The last link of a welding robot: the face that tools are bolted to.

- Tool side: ISO 9409-1-40-4-M6, so four M6 on a 40 mm circle, a 6 mm pin on the same circle and a 25 H7 recess. Tools have spigots up to 5 mm deep.
- Robot side (datum): a reducer's output, 62 mm diameter, with eight M4 threads on a 46 mm circle, the first at 22.5° from the pin. The output stands 4 mm out of its fixed case. The reducer's hollow input shaft, 26 mm across, spins inside it and ends 1 mm past the datum.
- A fixed tube of 20 mm comes through the middle and ends 6 mm past the datum. A ball bearing, 20 × 27 × 4 mm, on its end must be held here; it also keeps gear grease in.
- 6 kg of tool; 11 N m of twist, 33 N m at peak.
- Often unscrewed, among spatter; no paint on the face.
- 60 a year.

The tube's end and the recess set the thickness: the bearing ends 6 mm past the reducer, and 6 mm of recess in front of it clears the longest spigot. That makes 12 mm.

The bearing goes in from the back, into a 27 mm seat. The 25 mm recess is narrower, so its edge is the shoulder that stops the bearing on the tool's side. Toward the reducer nothing stops it, and the seat is bored 0.02 mm wide, so the outer ring is glued in with retaining compound. That also closes the gap to grease, and no ring is needed. Behind the seat, a 29 mm bore 2 mm deep clears the spinning input shaft, with 1 mm between its end and the bearing. A rim 3 mm deep at the back fits over the reducer's 62 mm output and centres the flange, which makes it 66 mm across.

The M4 screws are sunk 5 mm to leave the tool face flat. They lie between the M6 holes and the pin in angle, with about 2 mm of steel between. The flange still fits the reducer in eight positions, 45° apart. Only one is right: with the twist axis at zero, the dot drilled in the flange's edge, in line with the pin, must meet the dot on the wrist.

The disc is turned from 303, a stainless steel that cuts and taps easily. It is then drilled, tapped and reamed on a mill, and passivated, so the bare face doesn't rust.

CAD program (build123d, mm):

```python
"""Tool flange. The tool's face lies on z = 0 and looks up."""

import math
from build123d import *

TOOL_FLANGE, TOOL_PCD, TOOL_RECESS, TOOL_RECESS_DEPTH = (66, 12), 40, 25, 6  # ISO 9409-1-40-4-M6
MARK = (2.5, 4)  # diameter and length of the cut for a drilled dot; it starts 2 outside the edge, so the dot is 2 deep. It meets one on the wrist at the twist axis's zero
PILOT = 3
WAVE = {"roll": dict(od=115, flange=9, pcd=102, screw=4, body=90, depth=27.5, out=21, length=55.5, bore=29, shaft=35, out_d=76, out_pcd=57, out_n=12, out_m=4, in_d=42, in_pcd=35.5),
        "bend": dict(od=84, flange=7, pcd=74, screw=3, body=64, depth=28.5, out=20, length=56.5, bore=19, shaft=24, out_d=54, out_pcd=40, out_n=12, out_m=3, in_d=32, in_pcd=25.5),
        "twist": dict(od=95, flange=8, pcd=84, screw=3, body=74, depth=25.5, out=19, length=51.5, bore=21, shaft=26, out_d=62, out_pcd=46, out_n=8, out_m=4, in_d=34, in_pcd=27.5)}
GUIDE_BEARING = (20, 27, 4)  # 6704, in the tool flange: it steadies the fixed tube, and keeps the gears' grease in
CLEAR = {3: 3.4, 4: 4.5, 5: 5.5, 6: 6.6, 8: 9, 10: 11, 12: 13.5, 16: 18}
X, Y, Z = Vector(1, 0, 0), Vector(0, 1, 0), Vector(0, 0, 1)
DOWN = (Align.CENTER, Align.CENTER, Align.MAX)
CUT = Mode.SUBTRACT


def sin(angle):
    return math.sin(math.radians(angle))


def cos(angle):
    return math.cos(math.radians(angle))


def top(z, x=0, y=0):
    return Plane((x, y, z), X, Z)


def front(x, y=0, z=0):
    """A face that looks along +x; on it, points are (y, z)."""
    return Plane((x, y, z), Y, X)


def ring(d, count, start=0):
    return [(d / 2 * cos(start + 360 * k / count), d / 2 * sin(start + 360 * k / count)) for k in range(count)]


def holes(plane, points, d, depth, lead=0):
    """Holes into a face; lead starts them so far outside it."""
    with Locations(*[plane.location * Pos(x, y, lead) for x, y in points]):
        Cylinder(d / 2, depth + lead, align=DOWN, mode=CUT)


def bore(plane, d, depth, lead=0, edge=0):
    holes(plane, [(0, 0)], d, depth, lead)
    if edge:  # lead-in
        with Locations(plane.location):
            Cone(d / 2, d / 2 + edge, edge, align=DOWN, mode=CUT)


def zero_mark(plane):
    bore(plane, *MARK)


def turned(profile, plane=Plane.XY, mode=Mode.ADD):
    """Revolves (radius, height) points about the plane's normal."""
    with BuildSketch(Plane(plane.origin, plane.x_dir, -plane.y_dir)) as section:
        Polygon(*profile, align=None)
    revolve(section.sketch, Axis(plane.origin, plane.z_dir), mode=mode)


def wave_outputs(joint):
    return ring(WAVE[joint]["out_pcd"], WAVE[joint]["out_n"], 180 / WAVE[joint]["out_n"])


r, t, seat = TOOL_FLANGE[0] / 2, TOOL_FLANGE[1], WAVE["twist"]["out_d"] / 2
race, floor = GUIDE_BEARING[1] / 2 + 0.01, -TOOL_RECESS_DEPTH
with BuildPart() as disc:
    turned([(race, floor), (TOOL_RECESS / 2, floor), (TOOL_RECESS / 2, -0.5), (TOOL_RECESS / 2 + 0.5, 0), (r - 0.5, 0), (r, -0.5), (r, -t - PILOT), (seat + 0.3, -t - PILOT), (seat, -t - PILOT + 0.3), (seat, -t),
            (14.5, -t), (14.5, 2 - t), (race + 0.3, 2 - t), (race, 2.3 - t)])
    holes(top(0), wave_outputs("twist"), CLEAR[4], t)
    holes(top(0), wave_outputs("twist"), 7.6, 5)
    holes(top(0), ring(TOOL_PCD, 4, 45), 6, t)
    holes(top(0), [(TOOL_PCD / 2, 0)], 6.01, 7)
    zero_mark(front(r + 2, 0, -t / 2))

result = disc.part
```
